A pinion shaft passes through an iron plate in a robot's wrist. A ball bearing 6004 (42 outside) guides it at the rear. At the front it needs a needle bearing, 25 × 33 × 16, whose needles run on the shaft itself. Please design the holder for that bearing.

Depths are from the plate's front face. The plate has a bore of 42.01 mm, 32 deep, with the ball bearing in its last 12. The bore's mouth widens to 61.5 mm for the first 4, with three M4 threads on a 52 mm circle; their heads are 4 mm high. The pinion's teeth begin 6 mm in front of the face.

The teeth push sideways with up to 2 kN, 18 mm in front of the face, at 3,500 rpm. The needle bearing must keep its running play, and the ball bearing's outer ring must not be clamped. Yearly need: 600.

The needle bearing should stand as near the teeth as it can. Its middle is placed 6 mm deep and the ball bearing's is 26, so it bears 2 × 44 / 20 = 4.4 kN.

A press fit in the plate would squeeze the thin sleeve and take the needles' play. So the sleeve slides in, at 41.99 mm, and a flange of 61 × 4 mm with three M4 screws holds it. The flange seats while the sleeve's end is still 0.1 mm from the ball bearing. That ring is kept in place but not clamped.

Inside, a 4 mm shoulder with a 30 mm hole stops the needle bearing. Behind it the bore opens to 37, so only the ball bearing's outer ring can be touched. The front stands 2 mm proud of the plate, 4 short of the teeth.

It is turned off the bar from 42CrMo4. The outside and the bearing's seat are ground in line, because they set how true the pinion runs. A grinding wheel can't reach into a sharp corner, and what it leaves there can keep the flange or the needle bearing from seating. So each ends in an undercut 1 mm wide and 0.2 deep: the outside at the flange, the seat at the shoulder.

CAD program (OpenSCAD, mm):

```openscad
// A5 pinion sleeve, from its rear end at z = 0 forward; the plate's front face is at z = 19.9.

$fn = 192;

LEAD_IN = 0.5;
SEAT = 0.012;
SLIP = 0.01;  // the sleeve's outside is so much under 42, to slide into the plate
NEEDLE_BEARING = [25, 33, 16];
A5_SLEEVE_FLANGE = [61, 4];
A5_SLEEVE_CIRCLE = 52;
RING_FLOAT = 0.1;  // the flange seats before the sleeve's end meets the ball bearing
UNDERCUT = [1, 0.2];  // width and depth; the grinding wheel runs out in one at the flange, and in one at the needle bearing's shoulder
SCREW_HOLE = 4.5;

// radii
body_r = (42 - SLIP) / 2;
flange_r = A5_SLEEVE_FLANGE[0] / 2;
front_r = 42 / 2;
rear_bore_r = 37 / 2;
shoulder_r = 30 / 2;
bearing_r = (NEEDLE_BEARING[1] - SEAT) / 2;

// heights
flange_z = 16 - RING_FLOAT;
plate_z = flange_z + A5_SLEEVE_FLANGE[1];
front_z = plate_z + 2;
shoulder_z = 2 - RING_FLOAT;
bearing_z = shoulder_z + 4;

eps = 0.1;

module outside() {
    polygon([
        [0, 0],
        [body_r - LEAD_IN, 0],
        [body_r, LEAD_IN],
        [body_r, flange_z - UNDERCUT[0]],
        [body_r - UNDERCUT[1], flange_z - UNDERCUT[0]],
        [body_r - UNDERCUT[1], flange_z],
        [flange_r - LEAD_IN, flange_z],
        [flange_r, flange_z + LEAD_IN],
        [flange_r, plate_z - LEAD_IN],
        [flange_r - LEAD_IN, plate_z],
        [front_r, plate_z],
        [front_r, front_z - LEAD_IN],
        [front_r - LEAD_IN, front_z],
        [0, front_z]
    ]);
}

module inside() {
    polygon([
        [-eps, -eps],
        [rear_bore_r + LEAD_IN + eps, -eps],
        [rear_bore_r, LEAD_IN],
        [rear_bore_r, shoulder_z],
        [shoulder_r + LEAD_IN, shoulder_z],
        [shoulder_r, shoulder_z + LEAD_IN],
        [shoulder_r, bearing_z - LEAD_IN],
        [shoulder_r + LEAD_IN, bearing_z],
        [bearing_r + UNDERCUT[1], bearing_z],
        [bearing_r + UNDERCUT[1], bearing_z + UNDERCUT[0]],
        [bearing_r, bearing_z + UNDERCUT[0]],
        [bearing_r, front_z - LEAD_IN],
        [bearing_r + LEAD_IN + eps, front_z + eps],
        [-eps, front_z + eps]
    ]);
}

module screw_holes() {
    for (angle = [0, 120, 240])
        rotate([0, 0, angle])
            translate([A5_SLEEVE_CIRCLE / 2, 0, flange_z - 1])
                cylinder(d = SCREW_HOLE, h = A5_SLEEVE_FLANGE[1] + 2);
}

difference() {
    rotate_extrude()
        difference() {
            outside();
            inside();
        }
    screw_holes();
}
```
